- Job: carry and separate four flat copper conductors inside the two-part housing of a busway contact head, at 415 V between poles. It also gives the head a round tip on its turning axis.
- Datum: y = 0 at the head's shoulder, y toward its end; turning axis at x = z = 0.
- Housing: inside from y = 2.5 to 113.5 and x = ±17.5; the halves meet at z = 0. Its end wall, 2.5 mm thick, has an 8.3 mm hole on the axis. The tip stands 8 mm out of it. Two screw bosses at x = ±10, up to 9.8 mm wide, run from y = 106.1 to the end wall and meet at z = 0.
- Conductors: 9.5 x 3.04 mm, two on each side of z = 0, with inner faces at z = ±1.5. They run along x = ±9 from y = 10 and have a 3.3 mm hole at y = 26.
- On each side, one conductor turns outward at y = 46 and the other at y = 101. At the turn they have moved in to x = ±5.
- At least 4 mm of air between poles. Flame class V0.
- The conductors must stay in place while the housing is closed over them.
- 20,000 a year.

The conductors' places fix a 3 mm wall between them, so the part grows from a flat web, moulded in PBT-GF30 V0 and parted in the web's middle.

The web runs to y = 105.5, 0.6 mm short of the housing's screw bosses. The farthest conductor ends at y = 102.5, so the way round the web's end is 3 + 3 + 3 = 9 mm.

On each side a fence 5 mm high stands between the two poles and rises 2 mm above the copper. It runs to y = 60, past the turn at y = 46, where the poles come closest, 4.5 mm apart.

A 3 mm peg in each conductor's hole holds it lengthwise during assembly. Rims along both long edges close the channels. With 0.15 mm of play to the housing's walls, they also line up its two halves.

The tip is 8 mm across and ends at y = 124, with a chamfer. It is cored from both sides, as solid it would be far thicker than the web and would sink.

The model, in FreeCAD:

```python
"""Centre post. Each conductor lies on a peg, in its own channel between a fence and a rim; the rims also line up the head's halves.

The tip is the head's pivot"""

import math

import FreeCAD as App
import Part
from FreeCAD import Vector

HEAD_W = 40
HEAD_L = 116
HEAD_WALL = 2.5
DRAFT = 1
RIB_T = 1.8
PLAY = 0.15
WEB_T, WEB_END, FENCE_X, FENCE_H, FENCE_END, POST_D, POST_OUT = 3, 105.5, 2.5, 5, 60, 8, 8
BLADE_T = 3.04
LINK_X = 9
PEG_Y = 26
PEG_D = 3

wide, start, end = HEAD_W / 2 - HEAD_WALL - PLAY, HEAD_WALL + PLAY, HEAD_L + POST_OUT

ORIGIN = Vector(0, 0, 0)
X_AXIS, Y_AXIS, Z_AXIS = Vector(1, 0, 0), Vector(0, 1, 0), Vector(0, 0, 1)

web = Part.makeBox(2 * wide, WEB_END - start, WEB_T, Vector(-wide, start, -WEB_T / 2))


def rib(x, rib_end):
    """Drafted rib on the web, centred on x, from start to rib_end"""
    w, l = RIB_T / 2, (rib_end - start) / 2
    d = FENCE_H * math.tan(math.radians(DRAFT))
    wedge = Part.makeWedge(-w, 0, -l, -l + d, -w + d, w, FENCE_H, l, l - d, w - d)
    return wedge.rotated(ORIGIN, X_AXIS, 90).translated(Vector(x, start + l, WEB_T / 2))


# fence, rims and pegs of one side
rim_x = wide - RIB_T / 2
peg_top = PEG_D / 2 - BLADE_T * math.tan(math.radians(3 * DRAFT))
side = Part.makeCompound(
    [rib(-FENCE_X, FENCE_END)]
    + [rib(x, WEB_END) for x in (-rim_x, rim_x)]
    + [
        Part.makeCone(PEG_D / 2, peg_top, BLADE_T, Vector(x, PEG_Y, WEB_T / 2))
        for x in (-LINK_X, LINK_X)
    ]
)

# round post, with a cone at its root and a chamfer at its tip
profile = Part.makePolygon([
    Vector(0, WEB_END - 1, 0),
    Vector(POST_D / 2 - 1, WEB_END - 1, 0),
    Vector(POST_D / 2, WEB_END, 0),
    Vector(POST_D / 2, end - 1, 0),
    Vector(POST_D / 2 - 1, end, 0),
    Vector(0, end, 0),
    Vector(0, WEB_END - 1, 0),
])
pivot = Part.Face(profile).revolve(ORIGIN, Y_AXIS, 360)

# coring
core_h = POST_D / 2
r1 = WEB_T / 2
r2 = r1 + core_h * math.tan(math.radians(DRAFT))
straight = end - WEB_END - 4 - WEB_T
section = Part.makePolygon([
    Vector(-r1, -straight / 2, 0),
    Vector(r1, -straight / 2, 0),
    Vector(r2, -straight / 2, core_h),
    Vector(-r2, -straight / 2, core_h),
    Vector(-r1, -straight / 2, 0),
])
middle = Part.Face(section).extrude(Vector(0, straight, 0))
round_end = Part.makeCone(r1, r2, core_h, Vector(0, straight / 2, 0), Z_AXIS, 180)
core = middle.multiFuse([round_end, round_end.rotated(ORIGIN, Z_AXIS, 180)]).removeSplitter()
core = core.translated(Vector(0, (WEB_END + end) / 2, WEB_T / 3))

result = (
    web.multiFuse([side, side.rotated(ORIGIN, Y_AXIS, 180), pivot])
    .cut(core)
    .cut(core.rotated(ORIGIN, Y_AXIS, 180))
    .removeSplitter()
)
Part.show(result)
```
